Inside each front leg of our banquet chair there's a strong member with white plastic moulded round it. The leg is upright, 442.5 mm long, 27 mm across at the bottom and 31 at the top. Plastic should be 2 to 4.5 mm thick on the sides and 2 mm over both ends.

Measured up from the leg's lower end: a footrest tube is welded to its side at 278, a brace pin at 354 and a 19 mm square apron tube at 427. A 2.5 mm cap gets welded on top, inside those end covers. A push-in foot goes up the bottom and will be made to your bore.

Allow 1,000 N straight down, and 41 Nm where the footrest joins when someone stands on it. Wet use. The year's need is 100,000.

A plain tube does this. At the top, 31 less two walls of 4.5 asks for at least 22 mm; at the bottom, 27 less two of 2 allows 23. I take stock 22 x 1.2 in S355.

Its 78 mm² carries 1,000 N at 13 MPa. The footrest's 41 Nm, if one side of the joint took it all, gives 41,000 / 387 = 106 MPa, so there is plenty in hand.

The length follows from the leg: 442.5, less 2 mm of plastic at each end and the 2.5 mm cap, leaves 436. It is sawn square. The tubes that meet it are notched to its round side, so it needs no holes of its own and keeps its full section.

The lower mouth gets a 0.6 mm countersink at 45°. The mould's plug seats there and keeps the bore free of melt for the foot. Zinc plating comes after the frame is welded.

CAD program (FreeCAD, mm):

```python
"""Front leg core."""

import FreeCAD as App
import Part
from FreeCAD import Vector

LEG_TUBE, LEG_WALL = 22, 1.2
CAP_T, END_COVER = 2.5, 2  # the plastic wraps a tube's end, and takes up its scatter in length
LEAD_IN = 0.6  # an open tube's end is countersunk, as the seat of the mould's sprung plug
SEAT_Z = 449
SEAT_WALL = 2.5
GLIDE_H = 4

DECK_Z = SEAT_Z - SEAT_WALL
FRONT_CORE_L = DECK_Z - GLIDE_H - 2 * END_COVER - CAP_T

outer_r = LEG_TUBE / 2
inner_r = outer_r - LEG_WALL
top_z = END_COVER + FRONT_CORE_L

profile = Part.makePolygon([
    Vector(inner_r + LEAD_IN, 0, END_COVER),
    Vector(inner_r, 0, END_COVER + LEAD_IN),
    Vector(inner_r, 0, top_z),
    Vector(outer_r, 0, top_z),
    Vector(outer_r, 0, END_COVER),
    Vector(inner_r + LEAD_IN, 0, END_COVER),
])

result = Part.Face(profile).revolve(Vector(0, 0, 0), Vector(0, 0, 1), 360)
Part.show(result)
```
